- Purpose: the rear half of a drone's camera housing, which tilts between two pods.
- Datum: the middle of the pitch axis; x along it, y rearward, z up.
- Front half: outline 19.2 x 17.5 mm, corners R3.2, joint at y -5.5. Two posts of 2.9 mm reach back to y 3.6 at opposite corners, the upper at -x and the lower at +x, 6.2 sideways and 5.6 up or down, for 1.4 mm screws from behind.
- Inside: a 9 x 9 mm camera module ending at y 3.2, with a 0.8 mm gyro board, 9 x 9 mm with R2 corners, glued to its back. The module's 9.4 mm lens barrel sits in a 9.5 mm hole in the front half. Neither module nor board may shift.
- Pods: faces at x ±9.9. At +x a hollow 4.2 mm shaft with a flat 1.85 mm from the axis drives the case; at -x is a 3 mm pin. Both end at x ±7 and are glued into the case.
- A crossbar stands at y 11.8 with a thin cable on its face. The case swings 92° down and 22° up.
- The -x pod has a rebate for a stop lug, 6.4 to 7.7 mm from the axis.
- Peak torque 2 mN m. 50,000 a year.

Little torque is available, so the case must be light: an ABS cup with 1.1 mm walls, injection moulded and open to the front.

Both ends of the pitch axis need more grip than a thin wall gives. Inside each side a cheek brings the thickness to 2.6 mm. One has a hole with a flat, which makes the case turn with the shaft; the other has a round 3.05 mm hole for the pin. A side core forms each.

The back is at y 7, with its edges bevelled. Square edges would sweep √(7² + 8.75²) = 11.2 mm from the axis, 0.6 mm off the crossbar. The bevel brings this to about 10.4 mm and leaves room for the cable.

Two ribs above the module and two below it keep its height, and two pads touch the back of the gyro board. The ribs are 1 mm wide and 0.1 mm clear. A single one on the centreline would let the module turn about 7° round its lens; in pairs, 2 to 3 mm out from the centreline, they leave about 2°, which the gyro board shares. The pads touch without pressing, so the module is glued: it is pushed back on the pads, and a drop of epoxy fills the gap at each rib. The front half is screwed on before the epoxy sets, so that its hole keeps the lens central, and the case then lies on its back until it has set. The screw heads are sunk in 3 mm counterbores. A lug, 1.6 mm wide, stands 1.2 mm out of the -x side and ends the travel both ways.

CAD program (CadQuery, mm):

```python
"""Camera case. The origin is the middle of the pitch axis; x along it, y rearward, z up."""

import math
import cadquery as cq

DRAFT = 1
RIB_DRAFT = 0.7
PLAY = 0.1
SMALL_HOLE = 1.6
SMALL_HEAD_ROOM = 3
THIN_BOARD = 0.8
CAMERA_W = 19.2
CAMERA_H = 17.5
CAMERA_SPLIT = 5.5
CAMERA_BACK = 7
CAMERA_R = 3.2
CAMERA_WALL = 1.1
MODULE_W, MODULE_BACK, CAMERA_SCREW = 9, 3.2, (6.2, 5.6)
GM_SHAFT = 4.2
GM_SHAFT_FLAT = 1.85
GM_GRIP = 2.6
LUG_R = (6.4, 7.7)
LUG_W = 1.6
LUG_H = 1.4
PITCH_LUG = -110
IDLER = (3, 7, 3)  # bearing 683


def tan(degrees):
    return math.tan(math.radians(degrees))


REAR = cq.Plane(origin=(0, 0, 0), xDir=(-1, 0, 0), normal=(0, 1, 0))  # outlines (-x, z), drawn along +y


def block(x0, x1, y0, y1, z0, z1, draft, r=0):
    """A block on REAR with corner radius r at z0, narrowing by the draft toward z1."""

    def section(z, inset):
        sketch = cq.Sketch().rect(x1 - x0 - 2 * inset, y1 - y0 - 2 * inset)
        if r:
            sketch = sketch.vertices().fillet(r - inset).reset()
        return sketch.moved(cq.Location(cq.Vector((x0 + x1) / 2, (y0 + y1) / 2, z)))

    return (
        cq.Workplane(REAR)
        .placeSketch(section(z0, 0), section(z1, (z1 - z0) * tan(draft)))
        .loft(ruled=True)
    )


CAMERA_SCREWS = [CAMERA_SCREW, (-CAMERA_SCREW[0], -CAMERA_SCREW[1])]  # seen from behind
CAMERA_SEAT = MODULE_BACK + 0.4


def camera_skin(inset=0.0):
    front = -CAMERA_SPLIT - bool(inset)
    edge = CAMERA_BACK - 1.2 - inset * 0.6

    def part(z0, z1, draft, by):
        w, h = CAMERA_W / 2 - by, CAMERA_H / 2 - by
        return block(-w, w, -h, h, z0, z1, draft, CAMERA_R - by)

    return part(front, edge, RIB_DRAFT, inset).union(
        part(edge, CAMERA_BACK - inset, 40, inset + (edge - front) * tan(RIB_DRAFT))
    )


def camera_counterbores(grow=0.0):
    z0 = CAMERA_SEAT + 1.2 * (1 - grow)
    height = CAMERA_BACK + 1 - z0
    radius = SMALL_HEAD_ROOM / 2 + grow
    cone = cq.Solid.makeCone(radius, radius + height * tan(DRAFT), height)
    return (
        cq.Workplane(REAR)
        .workplane(offset=z0)
        .pushPoints(CAMERA_SCREWS)
        .eachpoint(lambda at: cone.moved(at), True)
    )


cheek = CAMERA_W / 2 - GM_GRIP
cheeks = block(cheek, 12, -3.5, 3.5, -3.6, 9, -DRAFT, 1).mirror("YZ", union=True)
# behind the gyro board
board_stops = block(
    -2.5, 2.5, MODULE_W / 2 - 0.9, MODULE_W / 2 + 0.3, MODULE_BACK + THIN_BOARD, 9, -DRAFT
).mirror("XY", union=True)
# in pairs above and below the module, keep it square; epoxy fills the gap
ribs = (
    block(2, 3, MODULE_W / 2 + 0.15, 10, -1, 9, -RIB_DRAFT)
    .mirror("XY", union=True)
    .mirror("YZ", union=True)
)
room = (
    camera_skin(CAMERA_WALL)
    .cut(camera_counterbores(1))
    .cut(cheeks)
    .cut(board_stops)
    .cut(ribs)
)

stop_lug = (
    cq.Workplane("YZ", origin=(-cheek, 0, 0))
    .center(sum(LUG_R) / 2, 0)
    .rect(LUG_R[1] - LUG_R[0], LUG_W)
    .extrude(cheek - CAMERA_W / 2 - LUG_H + 0.2)
    .rotate((0, 0, 0), (1, 0, 0), PITCH_LUG)
)
screw_holes = (
    cq.Workplane(REAR)
    .workplane(offset=CAMERA_SEAT - 1)
    .pushPoints(CAMERA_SCREWS)
    .circle(SMALL_HOLE / 2)
    .extrude(CAMERA_BACK - CAMERA_SEAT + 1)
)

shaft_r = (GM_SHAFT + PLAY / 2) / 2
shaft_flat = GM_SHAFT_FLAT + PLAY / 4
half_flat = math.sqrt(shaft_r**2 - shaft_flat**2)
shaft_hole = (
    cq.Workplane("YZ", origin=(cheek - 0.5, 0, 0))
    .moveTo(-half_flat, shaft_flat)
    .threePointArc((0, -shaft_r), (half_flat, shaft_flat))
    .close()
    .extrude(12 - cheek + 0.5)
)
idler_hole = (
    cq.Workplane("YZ", origin=(-cheek + 0.5, 0, 0))
    .circle((IDLER[0] + PLAY / 2) / 2)
    .extrude(-(12 - cheek + 0.5))
)

case = (
    camera_skin()
    .union(stop_lug)
    .cut(room)
    .cut(camera_counterbores())
    .cut(screw_holes)
    .cut(shaft_hole)
    .cut(idler_hole)
)

result = case
```
